Inside a robot's forearm, five thin hot wires pull the finger tendons. This piece covers them and comes off for adjustment. Datum: elbow axis, z toward the wrist, x outward through the opening.

- The trough is open from z = 27 to 138, with its edge at x = 3 and a 1.6 mm wall. The forearm is 68 mm wide and 29.6 thick at z = 40, 63 and 24 at z = 99.
- Five crimps, 1.6 mm thick, slide in open grooves at x = 7.3, y = -11, -5, 5, 11 and 17, between z = 104.5 and 120.5. They must not lift out.
- Ribs inside, at y = -8.5, 7.5 and 13.5, rise to x = 9.2 between z = 70 and 103. Beside the screw, the nearest hot wire passes 3.5 mm from the middle.
- One 2.2 mm tapping screw comes from the back at y = 0, z = 90, through a seat that ends at x = -8.
- Two leads and cooling air enter near the elbow, within 24 mm of the middle.
- The inside may reach 60 °C. Four a year.

The lid continues the forearm's outline as a 1.6 mm ABS shell, which stands 60 °C. It is 110.4 mm long, so 0.3 mm stays free at each end. Printed upright on its wrist end, it gets a smooth curved outside. The post then juts 19 mm level from the wall, so it is printed on support, as are the tabs and the pad.

One screw is enough because four tabs, each 10 mm long, enter the trough with 0.2 mm of slip and stop the lid from shifting sideways. The screw pulls on a 5 mm post that reaches across the trough to its seat.

A pad inside ends 0.2 mm above the crimps along their whole travel, so they slide but cannot leave their grooves. At the elbow end a rounded mouth, 50 mm wide and running to z = 50, admits the leads and the air.

CAD program (build123d, mm):

```python
"""Forearm lid."""

import math
from build123d import *

SIDES = {1: "left", -1: "right"}
PLAY = 0.3  # free at each end of the lid, and the pad's margin past the crimps' travel
SLIP = 0.2  # between tabs and trough, and between pad and crimps
PILOT = {2.2: 1.7, 2.9: 2.3}
FOREARM_WALL, FOREARM_RIB = 1.6, 1.2
FOREARM_ROWS = [(24, -13, 13, -34, 34, 3.5), (40, -14.8, 14.8, -34, 34, 3.5), (99, -12, 12, -31.5, 31.5, 3.5), (157, -9.2, 9.2, -27.5, 27.5, 3.5)]
BAY = (27, 138)
SEAM_X = 3
LID_MOUTH, LID_SCREW_Z = (50, 50, 15), 90  # the mouth's width, end and corner radius
LID_SEAT, LID_POST, LID_TABS = (-10.4, -8), 5, ((58, 29.8), (120, 26.2))  # x of the screw's head and of the post's foot; its diameter; z and y of the tabs
LANES = (-11, -5, 5, 11, 17)
DUCT_Y = -14.5
CRIMP_X = 7.3
CRIMP_Z = 114.5
CRIMP_D = 1.6
CRIMP_L = 6
STROKE = 10  # the crimps' travel, from CRIMP_Z toward the elbow
X = Vector(1, 0, 0)
Z = Vector(0, 0, 1)
CUT = Mode.SUBTRACT
FAR = 300


def at(origin, z=Z, x=None):
    """A place whose z points the given way."""
    return Location(Plane(origin=origin, x_dir=x, z_dir=z))


def both(half):
    return -half, half


def block(xs, ys, zs, mode=Mode.ADD):
    with Locations(Pos(sum(xs) / 2, sum(ys) / 2, sum(zs) / 2)):
        Box(*(abs(b - a) for a, b in (xs, ys, zs)), mode=mode)


def rounds(places, d, z0, z1, mode=Mode.ADD):
    """A cylinder from z0 to z1 at each place."""
    with Locations(*[p * Pos(0, 0, (z0 + z1) / 2) for p in places]):
        Cylinder(d / 2, abs(z1 - z0), mode=mode)


def holes(places, d, z0, z1):
    rounds(places, d, z0, z1, CUT)


def pilots(places, d, length):
    holes(places, PILOT[d], -length - 1, 0)


def outline(points, plane=Plane.XY):
    """A polygon on the plane; a third number rounds that corner."""
    with BuildSketch(plane) as sketch:
        turn = sum(a[0] * b[1] - b[0] * a[1] for a, b in zip(points, [*points[1:], points[0]]))
        Polygon(*[p[:2] for p in points[::1 if turn > 0 else -1]], align=None)
        for x, y, radius in (p for p in points if len(p) > 2):
            fillet(sketch.vertices().sort_by_distance((x, y, 0))[0], radius)
    return sketch.sketch


def even(rows, count):
    """Rows at even steps along curves that pass through the given ones without overshoot."""
    steps = [math.hypot(b[0] - a[0], max(abs(v - u) for u, v in zip(a[1:5], b[1:5]))) for a, b in zip(rows, rows[1:])]
    rates = [[(v - u) / h for u, v in zip(a, b)] for a, b, h in zip(rows, rows[1:], steps)]
    slopes = [rates[0], *([2 * p * q / (p + q) if p * q > 0 else 0 for p, q in zip(a, b)] for a, b in zip(rates, rates[1:])), rates[-1]]
    out = []
    for i in range(count):
        s, k = i * sum(steps) / (count - 1), 0
        while k < len(steps) - 1 and s > steps[k]:
            s, k = s - steps[k], k + 1
        t, h = s / steps[k], steps[k]
        out.append([(1 + 2 * t) * (1 - t) ** 2 * a + t * (1 - t) ** 2 * h * p + t * t * (3 - 2 * t) * b + t * t * (t - 1) * h * q for a, b, p, q in zip(rows[k], rows[k + 1], slopes[k], slopes[k + 1])])
    return out


def section(z, x0, x1, y0, y1, fullness, relief=None):
    """A closed curve at height z: fullness 2 is an ellipse, 4 nearly square. relief(x, z) raises its front."""
    count, points = 56 if relief else 24, []
    for k in range(count):
        turn = 2 * math.pi * k / count
        turn += 0.6 * math.sin(turn) if relief else 0
        u, v = -math.sin(turn), math.cos(turn)
        r = (abs(u) ** fullness + abs(v) ** fullness) ** (-1 / fullness)
        x, y = (x0 + x1 + (x1 - x0) * r * u) / 2, (y0 + y1 + (y1 - y0) * r * v) / 2
        points.append(Vector(x, y - (relief(x, z) * min(-2 * v, 1) if relief and v < 0 else 0), z))
    return Wire([Edge.make_spline(points, periodic=True, parameters=list(range(count + 1)))])


def lofted(rows, wall=0, span=None, count=12, relief=None):
    """The solid through the rows; with a wall, the room inside it; span keeps what lies between two heights."""
    solid = Solid.make_loft([section(z, x0 + wall, x1 - wall, y0 + wall, y1 - wall, n, relief) for z, x0, x1, y0, y1, n in even(rows, count)])
    return (solid & slab(*span)).solids()[0] if span else solid


def slab(z0, z1):
    return Solid.make_box(2 * FAR, 2 * FAR, z1 - z0, Plane((-FAR, -FAR, z0)))


CRIMP_RUN = CRIMP_Z - STROKE - PLAY, CRIMP_Z + CRIMP_L + PLAY
GUIDE_Y = DUCT_Y, LANES[-1] + 1 + FOREARM_RIB
LID_SCREW = at((LID_SEAT[0], 0, LID_SCREW_Z), -X)

z0, z1 = BAY
wide, end, corner = LID_MOUTH
with BuildPart() as lid:
    add(lofted(FOREARM_ROWS, span=(z0 + PLAY, z1 - PLAY)))
    add(lofted(FOREARM_ROWS, FOREARM_WALL), mode=CUT)
    block((-FAR, SEAM_X), both(FAR), both(FAR), CUT)
    for x, wall in ((0, FOREARM_WALL + SLIP), (SEAM_X + SLIP, FOREARM_WALL / 2)):  # tabs that enter the trough, and their roots
        with BuildPart():
            for (z, y), side in ((tab, side) for tab in LID_TABS for side in SIDES):
                block((x, SEAM_X + 2), (side * y, side * FAR), (z - 5, z + 5))
            add(lofted(FOREARM_ROWS, wall), mode=Mode.INTERSECT)
    with BuildPart():  # the screw's post, and a pad that keeps the crimps in their grooves
        rounds([LID_SCREW], LID_POST, -30, LID_SEAT[0] - LID_SEAT[1])
        block((CRIMP_X + CRIMP_D / 2 + SLIP, FAR), GUIDE_Y, CRIMP_RUN)
        add(lofted(FOREARM_ROWS, FOREARM_WALL / 2), mode=Mode.INTERSECT)
    extrude(outline([(-wide / 2, 0), (wide / 2, 0), (wide / 2, end, corner), (-wide / 2, end, corner)], Plane.YZ), amount=20, mode=CUT)
    pilots([LID_SCREW], 2.2, 9.5)

result = lid.part
```
